Design the arm's half of a quick-change wrist for an artificial hand. Datum: the socket's end face, x toward the hand.

- Socket: plastic bore of 41.8 mm, 13.7 mm deep.
- Hand's plug: 27.94 mm spigot with an O-ring, from x = 10.8 back to -2.7. Its 40 mm flange spans x = 10.8 to 13.0 and turns without end. The flange has 24 holes of 2.5 mm on a 35 mm circle, for six sprung 4 mm balls that you house; their springs are 3.9 mm across and 10 mm long when fitted.
- Union collar: M45 x 1 inside, from x = 5.6 to 12.3, lip at 13.8. A thrust washer, 40 mm across and 0.8 mm thick, lies between lip and flange. Its locking screw has a 2 mm dog point at x = 8.1.
- Electrical plug on the axis: M10 x 0.75, with a 12 mm shoulder at x = -3.2.

It carries a 216 N pull and about 2.5 Nm of twist, in rain and sweat. The balls must stay in when the hand is off. 150 a year.

Nearly everything here is round about one axis, so I turn it from 6061-T6 bar; only the ball pockets are drilled afterwards.

A 41.6 mm sleeve goes into the socket with 0.1 mm a side for adhesive. Over 13.2 mm of length, 216 N is only about 0.13 MPa, and two shallow grooves key the bond. The bore is 28 mm, 0.06 over the spigot, with a tapered mouth that centres the hand before the contacts meet.

The threaded rim reaches over the flange, which makes room for the M45 thread in a short wrist. Behind the thread lies a plain groove, 3.6 mm wide and 43.6 mm across. The dog point bears there, under the thread's root, and can't bruise it.

Six 4.2 mm pockets, 13 mm deep, hold springs and balls. A ring punch closes each mouth to 3.8 mm, less than the ball.

CAD program (build123d, mm):

```python
"""Wrist receiver. x runs toward the hand; the socket's end face, the brief's datum, lies at x = -21.8."""

import math
from collections import namedtuple
from build123d import *

Spring = namedtuple("Spring", "outer wire coils fitted free")
COAX_THREAD = 10
COLLAR_X = (-16.2, -6.4)
COLLAR_THREAD = 45
FLANGE_X = (-11, -8.8)
FLANGE_D = 40
SPIGOT_D = 28
BORE_LEAD = (1.2, 0.7)
CLICK_R = 17.5
CLICK_D = 2.5
WRIST_BALLS = 6
BALL_D = 4
BALL_HOLE_D = 4.2
WRIST_SPRING = Spring(3.9, 0.7, 8, 10, 12.1)  # 20 N each: the wrist holds 1.6 Nm, 2.5 with friction
STAKE_PUNCH, STAKE_LIP = (5.2, 0.1), (3.8, 0.4)  # diameter and depth from the face
RECEIVER_D, RECEIVER_FLANGE_END, RECEIVER_NOSE = 47, -21.8, -11.1
SLEEVE_D, SLEEVE_END, RECEIVER_FLOOR, RECEIVER_HOLLOW_D = 41.6, -35, (-29, -25), 37
RECEIVER_RIM, RIM_BORE = -8.5, FLANGE_D + 0.6  # the threaded rim reaches over the plug's flange
LOCK_GROOVE = (3.6, 43.6)  # width and diameter: behind the thread and under its root, for the collar's set screw
RECEIVER_GROOVES = ((-19, 0.7, RECEIVER_D - 0.8), (-26.5, 1.5, SLEEVE_D - 0.8), (-30.8, 1.5, SLEEVE_D - 0.8))  # x, width, diameter
WRIST_BALL_X = FLANGE_X[0] - math.sqrt(BALL_D**2 - CLICK_D**2) / 2
WRIST_SPRING_X = WRIST_BALL_X - math.sqrt(BALL_D**2 - (WRIST_SPRING.outer - 2 * WRIST_SPRING.wire)**2) / 2 - WRIST_SPRING.fitted  # the ball sits in the spring's bore


def rounded(points, radii, wall=0):
    """A closed wire through the points, each corner rounded by its radius, drawn in by wall."""
    corners = []
    for k, (here, r) in enumerate(zip(points, radii)):
        back, on = ((points[(k + step) % len(points)] - here).normalized() for step in (-1, 1))
        half, inward = math.acos(back.dot(on)) / 2, (back + on).normalized()
        if wall:
            here, r = here + inward * (wall / math.sin(half)), max(r - wall, 0.6)
        corners.append((here + back * (r / math.tan(half)), here + inward * (r / math.sin(half) - r), here + on * (r / math.tan(half)), r))
    edges = []
    for (start, middle, end, r), after in zip(corners, corners[1:] + corners[:1]):
        edges += [Edge.make_three_point_arc(start, middle, end)] if r else []
        edges.append(Edge.make_line(end, after[0]))
    return Wire(edges)


def outline(*corners):
    """A face through corners (x, y) or (x, y, radius)."""
    area = sum(a[0] * b[1] - a[1] * b[0] for a, b in zip(corners, corners[1:] + corners[:1]))
    corners = corners if area > 0 else corners[::-1]
    return Face(rounded([Vector(*c[:2]) for c in corners], [c[2] if len(c) > 2 else 0 for c in corners]))


def turned(*profile, axis=Axis.X, mode=Mode.ADD):
    """Revolves a profile of (place along the axis, diameter) about X or Z."""
    plane = Plane.XY if axis == Axis.X else Plane.ZX
    return revolve(plane * outline(*[(along, d / 2, *r) for along, d, *r in profile]), axis, mode=mode)


def pin(at, along, d, length, mode=Mode.ADD):
    """A round boss that starts at a point."""
    add(Solid.make_cylinder(d / 2, length, Plane(origin=at, z_dir=along)), mode=mode)


def hole(at, along, d, depth):
    pin(at, along, d, depth, Mode.SUBTRACT)


WRIST_BALL_AT = [Rot(k * 360 / WRIST_BALLS, 0, 0) * Pos(0, CLICK_R, 0) for k in range(WRIST_BALLS)]
staked = True

nose, seat, back, (floor_rear, floor_front) = RECEIVER_NOSE, COLLAR_X[0], RECEIVER_FLANGE_END, RECEIVER_FLOOR
rim, (groove_w, groove_d) = RECEIVER_RIM, LOCK_GROOVE
with BuildPart() as receiver:  # the bright ring at the socket's end; two grooves key the bond
    turned((nose, SPIGOT_D + 2 * BORE_LEAD[1]), (nose, RIM_BORE), (rim, RIM_BORE), (rim, COLLAR_THREAD - 1.4), (rim - 0.7, COLLAR_THREAD), (seat + groove_w, COLLAR_THREAD),
           (seat + groove_w, groove_d), (seat, groove_d), (seat, RECEIVER_D), (back, RECEIVER_D), (back, SLEEVE_D), (SLEEVE_END + 0.6, SLEEVE_D),
           (SLEEVE_END, SLEEVE_D - 1.2), (SLEEVE_END, RECEIVER_HOLLOW_D), (floor_rear, RECEIVER_HOLLOW_D), (floor_rear, COAX_THREAD), (floor_front, COAX_THREAD),
           (floor_front, SPIGOT_D), (nose - BORE_LEAD[0], SPIGOT_D))
    for x, width, d in RECEIVER_GROOVES:
        turned((x - width / 2, d), (x + width / 2, d), (x + width / 2, d + 2), (x - width / 2, d + 2), mode=Mode.SUBTRACT)
    for place in WRIST_BALL_AT:
        hole(place.position + Vector(WRIST_SPRING_X, 0, 0), (1, 0, 0), BALL_HOLE_D, nose - WRIST_SPRING_X - staked * STAKE_LIP[1])
        for d, depth in (STAKE_PUNCH, STAKE_LIP) if staked else ():  # a ring punch closes the mouth, so that the ball stays when the hand is off
            hole(place.position + Vector(nose, 0, 0), (-1, 0, 0), d, depth)

result = receiver.part
```
